This is the topmost of three telescoping tubes in a cymbal stand. It slides in a clamp whose bushing fits 19.05 mm, and below that in a tube with a 19.8 mm bore. Lowered fully, it has 520 mm of room below the clamp's top. It needs at least 320 mm of travel with 60 mm still in the clamp, and a 12 mm locking ring also sits on it.

Its upper end is bonded in a cast head, in a socket 17.5 mm across and 20 mm deep with a conical end. A 3 mm pin crosses the socket's front wall 12 mm below the tube's end. A 12.3 mm boom must be able to drop down inside. The head brings 15 N m of bending, in the plane square to the pin, and 200 N downwards. It is handled nightly and must stay bright; 20,000 are needed a year.

Travel, clamp, ring and socket add up to 320 + 60 + 12 + 20 = 412 mm. I make the tube 450 mm long, which gives more travel and still fits the room below.

The outside is fixed at 19.05 mm, but the socket takes only 17.5 mm. So the top 20 mm is turned to 17.4 mm, leaving 0.1 mm for the bond, and an 8 mm taper leads back to full size. The neck decides the wall: with 2 mm of wall the bore is 15.05 mm and the neck keeps 1.18 mm. At 15 N m that section sees 66 MPa, safe for S235 steel. The boom still passes the bore with 2.7 mm to spare.

The 3 mm pin hole is at the front, where this bending puts almost no stress. Both ends are chamfered; the upper chamfer seats on the socket's cone. The tube is sawn from stock, turned, drilled and chromed, with the bonded neck masked.

The part in CadQuery (millimetres):

```python
"""Upper tube."""

import cadquery as cq

BOND = 0.2  # play of a socket on tube as bought; half of it on a turned end
PIN_D = 3
UPPER_D, UPPER_L = 19.05, 450
UPPER_WALL = 2
EDGE = 0.3
NECK_BORE, NECK_L, NECK_TAPER = 17.5, 20, 8  # the upper tube's end is turned down, not swaged
NECK_D = NECK_BORE - BOND / 2
HEAD_PIN_Z = 8

bore = UPPER_D / 2 - UPPER_WALL
wall = [
    (bore, 0),
    (UPPER_D / 2, 0),
    (UPPER_D / 2, UPPER_L - NECK_L - NECK_TAPER),
    (NECK_D / 2, UPPER_L - NECK_L),
    (NECK_D / 2, UPPER_L),
    (bore, UPPER_L),
]
part = (
    cq.Workplane("XZ")
    .polyline(wall)
    .close()
    .revolve(360, (0, 0, 0), (0, 1, 0))
    .faces("<Z or >Z")
    .edges()
    .chamfer(EDGE)
)

pin_hole = (
    cq.Workplane("XZ", origin=(0, -UPPER_D / 2, UPPER_L - NECK_L + HEAD_PIN_Z))
    .circle(PIN_D / 2)
    .extrude(-2 * UPPER_WALL)
)

result = part.cut(pin_hole)
```
